On the front of a robot's cast arm is a small raised pad, where service staff screw on a calibration instrument once in a while. Between visits the pad and its thread need protection from cement dust and knocks.

The pad's flat part measures 56 × 30 mm; beyond that its edges are rounded. In the middle is one M5 thread, 9 mm deep. The cover shall stay on the flat part, and nothing may stick out that a cable could catch on as the arm swings. It must come off with a hexagon key in seconds. There is no load other than an occasional bump. 400 a year.

One thread in the middle means one screw, and the ban on catching cables means a sunk head. That sets the thickness: the countersink for an M5 head goes 2.9 mm deep, and a 4.76 mm plate leaves 1.9 mm of plain hole under it.

The outline is 56 × 28 mm, which uses the flat length and stays 1 mm inside each long edge. Corners of 8 mm radius leave no points to snag. The top edge has a chamfer of 3 mm at 45°, because a square one would stand 4.76 mm above the pad all round, where a cable can still catch. Only 1.76 mm stays upright below the chamfer. At a friction coefficient of 0.5, a cable thicker than 6.4 mm that is dragged across the pad slides up and over; a thinner one can still catch there. The arm's own conduits are 16 and 28 mm thick. A single screw doesn't stop the plate from turning under a hard knock, but it can simply be set straight again, so I add no pin.

Mild steel S235 is tough and cheap in this thickness. The blank is cut by laser, then drilled, countersunk and chamfered along its top edge, and painted against rust. An M5 × 12 screw reaches about 7 mm into the thread.

CAD program (FreeCAD, mm):

```python
"""Pad cover."""

import FreeCAD as App
import Part
from FreeCAD import Vector

CLEARANCE = 5.5  # ISO 273, medium
SUNK_HEAD = 2.24  # ISO 10642, times the thread
LAMP_T = 4.76
PAD_SIZE = (70, 32)
PAD_BOLT = 5
COVER_CHAMFER = 3  # along the top edge, so that cables slide over it

length, width, radius = PAD_SIZE[0] - 14, PAD_SIZE[1] - 4, 8
cover = Part.makeBox(length, width, LAMP_T, Vector(-length / 2, -width / 2, 0))
upright = [e for e in cover.Edges if abs(e.CenterOfMass.z - LAMP_T / 2) < 0.01]
cover = cover.makeFillet(radius, upright)
top = [e for e in cover.Edges if e.CenterOfMass.z > LAMP_T - 0.01]
cover = cover.makeChamfer(COVER_CHAMFER, top)

sunk = SUNK_HEAD * PAD_BOLT / 2
cover = cover.cut(Part.makeCylinder(CLEARANCE / 2, LAMP_T))
cover = cover.cut(Part.makeCone(0, sunk, sunk, Vector(0, 0, LAMP_T - sunk)))

result = cover
Part.show(result)
```
